Datum: middle of the deck; x along the case, y toward its back.
- Horizontal wall in a hollow steel case: ceiling of two filter bays, floor of the electrical bay above.
- Inside of the case: 1,998 x 248 mm. Joined to its skins all round, from above.
- Below, upright dividers must meet a flat underside.
- Up to 700 Pa from below.
- Two M5 hose nipples at x -600, y ±70, screwed in from above, read the pressure on each side of a filter.
- Two cable bundles pass at x 0, y ±65, each through a snap-in grommet for a 40 mm hole.
- Dry, 18 to 26 °C.
- 200 per year.

This is a long pan with its four 25 mm flanges turned up. The underside stays flat for the dividers, and the flanges can be welded from the open bay above.

Sheet of 1.0 mm is enough. Across the 248 mm span, 700 Pa gives at most 700 x 0.248² / 8 = 5.4 N m per metre, or 32 MPa, so no ribs are needed.

An M5 thread would have little more than one turn in this sheet. The two nipple holes are therefore 6.4 mm, for self-clinching nuts. Two 40 mm holes take the grommets and keep the bundles apart.

The deck is laser-cut and folded to a 3 mm inside radius, with relieved corners. Galvanised steel guards areas that powder misses.

CAD program (FreeCAD, mm):

```python
"""Gauge deck."""

import math

import FreeCAD as App
import Part
from FreeCAD import Vector

LENGTH = 2000
CASE = 250  # thickness of a side case
SHEET = 1.0
BEND = 3  # inside radius
FLANGE = 25  # height of the welding flanges
CLINCH = {5: (6.4, 8.7, 2), 6: (8.7, 11, 4)}  # self-clinching nuts: hole, body, height
GROMMET = 40


def grid(xs, ys):
    return [(x, y) for x in xs for y in ys]


def row(pitch, count):
    return [pitch * (k - (count - 1) / 2) for k in range(count)]


def grown(size, by):
    return size[0] + 2 * by, size[1] + 2 * by


DECK = (LENGTH - 2 * SHEET, CASE - 2 * SHEET)
CHASE_GROMMETS = grid([0], row(130, 2))  # for signal and motor cables
GAUGE_AT = (-600, 1860)
GAUGE_TAPS = grid([GAUGE_AT[0]], row(140, 2))  # for the hose nipples, one on each side of the filter


def channel(wide, high, t, r, length):
    """A U-channel along y, open at the top, with its outside on z = 0."""
    y = -length / 2
    side = wide / 2
    bend = side - r - t  # x of the bend's axis, which is at z = r + t

    def line(x1, z1, x2, z2):
        return Part.LineSegment(Vector(x1, y, z1), Vector(x2, y, z2)).toShape()

    def corner(way, radius):
        k = radius * math.sqrt(0.5)
        return Part.Arc(
            Vector(way * (bend + radius), y, r + t),
            Vector(way * (bend + k), y, r + t - k),
            Vector(way * bend, y, r + t - radius),
        ).toShape()

    section = Part.Wire([
        line(-side, high, -side, r + t),
        corner(-1, r + t),
        line(-bend, 0, bend, 0),
        corner(1, r + t),
        line(side, r + t, side, high),
        line(side, high, side - t, high),
        line(side - t, high, side - t, r + t),
        corner(1, r),
        line(bend, t, -bend, t),
        corner(-1, r),
        line(t - side, r + t, t - side, high),
        line(t - side, high, -side, high),
    ])
    return Part.Face(section).extrude(Vector(0, length, 0))


def tray(size, high, t, r):
    """A pan on z = 0 with four flanges and relieved corners."""
    floor = grown(size, -r - t)
    along_y = channel(size[0], high, t, r, floor[1])
    along_x = channel(size[1], high, t, r, floor[0]).rotated(Vector(0, 0, 0), Vector(0, 0, 1), 90)
    return along_y.fuse(along_x).removeSplitter()


def holes(d, spots, reach=5):
    return [Part.makeCylinder(d / 2, 2 * reach, Vector(x, y, -reach)) for x, y in spots]


deck = tray(DECK, FLANGE, SHEET, BEND)
deck = deck.cut(holes(GROMMET, CHASE_GROMMETS) + holes(CLINCH[5][0], GAUGE_TAPS))

result = deck
Part.show(result)
```
